The last piece of a welding robot's wrist carries tools of up to 6 kg on the standard face ISO 9409-1-40-4-M6: a 50 mm rim, a 25 mm recess, four M6 on a 40 mm circle at 0, 90, 180 and 270°, and a 6 mm pin at 45°. Behind it turns a strain-wave reducer's output, 46 mm across, which enters 3 mm deep and has twelve M4 threads on a 36 mm circle, 30° apart from 0°. The joint must pass 36 Nm at peak, tools are changed often, a 4 mm gauge pin has to enter the rim at zero, and 12 are wanted a year.

Both bolt circles almost coincide, so the twelve reducer threads cannot all be used. I keep six, at 120, 150, 210, 240, 300 and 330°, which lie clear of the tool's screws and pin, with 3 mm of metal left between their sunk heads and the tool's threads. At 3 kN each and friction 0.15 they grip 6 × 3,000 × 0.018 × 0.15 = 49 Nm, above the 36 Nm peak.

Their heads are sunk, seated 6 mm above the reducer, so the tool face stays flat. That, and an 8 mm deep pin hole, leads to a 14 mm body with a 3 mm skirt over the reducer's output to centre it.

The material is C45, because M6 threads that are used often wear quickly in aluminium. The part is turned, with the 25 mm recess 5 mm deep, then drilled, tapped and reamed. The gauge hole enters the rim at 22.5°, between a tool screw and the pin.

The model, in CadQuery:

```python
"""Tool flange."""

import math
import cadquery as cq


def ring(count, pcd, start=0):
    """Places on a bolt circle."""
    turns = [math.radians(start + 360 * k / count) for k in range(count)]
    return [(pcd / 2 * math.cos(a), pcd / 2 * math.sin(a)) for a in turns]


CLEAR = {3: 3.4, 4: 4.5, 5: 5.5, 6: 6.6, 8: 9, 10: 11, 12: 13.5, 16: 17.5}
TOOL_DOWEL = (6, 12)
ZERO_PIN = (4, 8)  # at an axis's zero, a gauge with two pins enters a reamed hole in each of its links
RUN = 0.05
LEAD = 0.5
CSD20 = {"out": 46, "out_pcd": 36, "out_bolts": 12, "out_screw": 4}  # flat strain wave reducer, size 20, 50:1
PILOT = 3  # how deep an output flange sits in its link
FLANGE_D, FLANGE, FLANGE_PCD, FLANGE_PILOT = 50, 14, 40, 25  # ISO 9409-1-40-4-M6: rim h8, recess and pin hole H7
FLANGE_PIN = ring(1, FLANGE_PCD, 45)
FLANGE_BOLTS = [p for k, p in enumerate(ring(CSD20["out_bolts"], CSD20["out_pcd"])) if k > 3 and k % 3]  # those that lie clear of the tool's screws and pin

rim = FLANGE_D / 2
seat = (CSD20["out"] + RUN) / 2
recess = FLANGE_PILOT / 2

# The round body with its bores and their lead-ins, as (radius, height)
body = (
    cq.Workplane("XZ")
    .polyline([
        (8, 0),
        (seat, 0),
        (seat, LEAD - PILOT),
        (seat + LEAD, -PILOT),
        (rim - LEAD, -PILOT),
        (rim, LEAD - PILOT),
        (rim, FLANGE - 1),
        (rim - 1, FLANGE),
        (recess + LEAD, FLANGE),
        (recess, FLANGE - LEAD),
        (recess, FLANGE - 5),
        (8, FLANGE - 5),
    ])
    .close()
    .revolve(360, (0, 0, 0), (0, 1, 0))
)

# Reducer screws, tool screws and the tool's pin
body = (
    body.faces(">Z").workplane(origin=(0, 0, 0))
    .pushPoints(FLANGE_BOLTS).cboreHole(CLEAR[CSD20["out_screw"]], 7.5, FLANGE - 6)
    .faces(">Z").workplane(origin=(0, 0, 0))
    .pushPoints(ring(4, FLANGE_PCD)).hole(6)
    .faces(">Z").workplane(origin=(0, 0, 0))
    .pushPoints(FLANGE_PIN).hole(TOOL_DOWEL[0], 8)
)

# Zero hole in the rim
angle = math.radians(22.5)
way = cq.Vector(math.cos(angle), math.sin(angle), 0)
zero_plane = cq.Plane(origin=way * rim + cq.Vector(0, 0, FLANGE / 2), xDir=(0, 0, 1), normal=way)
zero_hole = (
    cq.Workplane(zero_plane)
    .workplane(offset=3)
    .circle(ZERO_PIN[0] / 2)
    .extrude(-(3 + ZERO_PIN[1]))
)

result = body.cut(zero_hole)
```
